- Seals a plastic cover against a motor's metal rear bracket, to IP44.
- Datum: shaft axis, x across and y up.
- Cover's edge: flat top and bottom at y = ±30, out to x = ±19.3. Corner notches run in to (±20.5, ±22.1), rounded 4.5 mm, and out to (±30, ±16.6). The sides bulge to x = ±31.
- Bracket's face: the same shape, but its edge lies 0.5 mm inside the cover's all round.
- Gap between the faces when screwed down: 1.15 mm, set by metal stops.
- The stops are round bosses, 6.5 mm across, at (±25.5, ±13.5), with a 0.6 mm radius at the foot. The cover's holes round them are 6.9 mm across. The cover's screws pass through them and aren't sealed, so water may reach each boss.
- Screw heads 5.5 mm across stand inside the sealed room, at (±15.5, ±25.5). The cover is hollowed out round them, 6.3 mm across.
- Up to 94 °C, with traces of oil. It should stay in place while the cover is lowered.
- 30,000 a year.

The stops fix the gap, so thickness alone decides the squeeze. A 1.5 mm sheet goes down to 1.15 mm, which is 23%: enough to seal, and gentle on a plastic cover. Nitrile rubber stands the oil and the heat.

The strip follows the cover's edge and is 1.6 mm wide. The inner screw heads set that width: beside the notches it clears them by less than 0.1 mm, so a wider strip would foul them. The bracket ends 0.5 mm short of the strip's outer edge, so about 1.1 mm of the width rests on metal. Beside the screw heads, where the cover is hollowed out, only about 0.75 mm is squeezed: the narrowest place of the seal.

Water can come up at each cover screw, so the strip also rings every boss with 1.6 mm of rubber. These four eyes are 6.5 mm wide, the size of the bosses, and hold the gasket in place while the cover comes down. Their edges ride on the radius at each boss's foot until the cover presses them down. The cover's hole ends 0.2 mm out from the boss, where the radius is still about 0.15 mm high; there the rubber goes down to 1.0 mm and the squeeze rises to about a third, which it stands.

The shape is flat with one thickness throughout, so a steel-rule die cuts it from sheet. A moulded seal would need a dearer tool and gain nothing here.

CAD program (OpenSCAD, mm):

```openscad
// Gasket. Its four eyes locate it on the bracket's bosses

$fn = 96;

SIZE = 60;
HALF = SIZE / 2;
TOP_EDGE = [19.3, HALF];  // where the flat top ends
NOTCH = [20.5, 22.1];  // bottom of the corner notch, which clears the 8.5 head of an M5 socket screw
SIDE_EDGE = [HALF, 16.6];  // where the crowned side begins
CROWN = 1;
CROWN_R = (pow(SIDE_EDGE[1], 2) + pow(CROWN, 2)) / (2 * CROWN);
NOTCH_R = 4.5;
EDGE_R = 1.5;
BOSS_D = 6.5;
COVER_SCREWS = [for (sx = [1, -1], sy = [1, -1]) [sx * 25.5, sy * 13.5]];
GASKET_T = 1.5;
GASKET_W = 1.6;
COLUMN_R = BOSS_D / 2 + GASKET_W;
COLUMN_FILLET = 1.2;
eps = 0.01;

// Rounds the outer corners.
module round_corners(r) {
    offset(r = r) offset(delta = -r) children();
}

// The motor's cross-section: flat top and bottom, crowned sides, four notches.
module outline(inset = 0) {
    steps = 12;
    half_angle = asin(SIDE_EDGE[1] / CROWN_R);
    side = [for (i = [-steps:steps])
        let (a = half_angle * i / steps)
        [HALF + CROWN - CROWN_R * (1 - cos(a)), CROWN_R * sin(a)]];
    top = [NOTCH, TOP_EDGE, [-TOP_EDGE[0], TOP_EDGE[1]], [-NOTCH[0], NOTCH[1]]];

    round_corners(max(EDGE_R - inset, 0.9))
        offset(r = -(NOTCH_R + inset))
            offset(delta = NOTCH_R)
                polygon([for (s = [1, -1], p = concat(side, top)) s * p]);
}

module at_cover_screws() {
    for (at = COVER_SCREWS)
        translate(at) children();
}

// What the wall and the four screw columns leave free. The columns stand on the gasket, so the screws lie outside the sealed room.
module cover_inside(inset) {
    round_corners(COLUMN_FILLET)
        difference() {
            outline(inset);
            at_cover_screws() circle(r = COLUMN_R);
        }

    // the corners at the flat top and bottom keep their smaller radius
    difference() {
        outline(inset);
        square([SIZE + 2 * CROWN + 2 * eps, 2 * (HALF - 3 * GASKET_W)], center = true);
    }
}

linear_extrude(height = GASKET_T)
    difference() {
        outline();
        cover_inside(GASKET_W);
        at_cover_screws() circle(d = BOSS_D);
    }
```
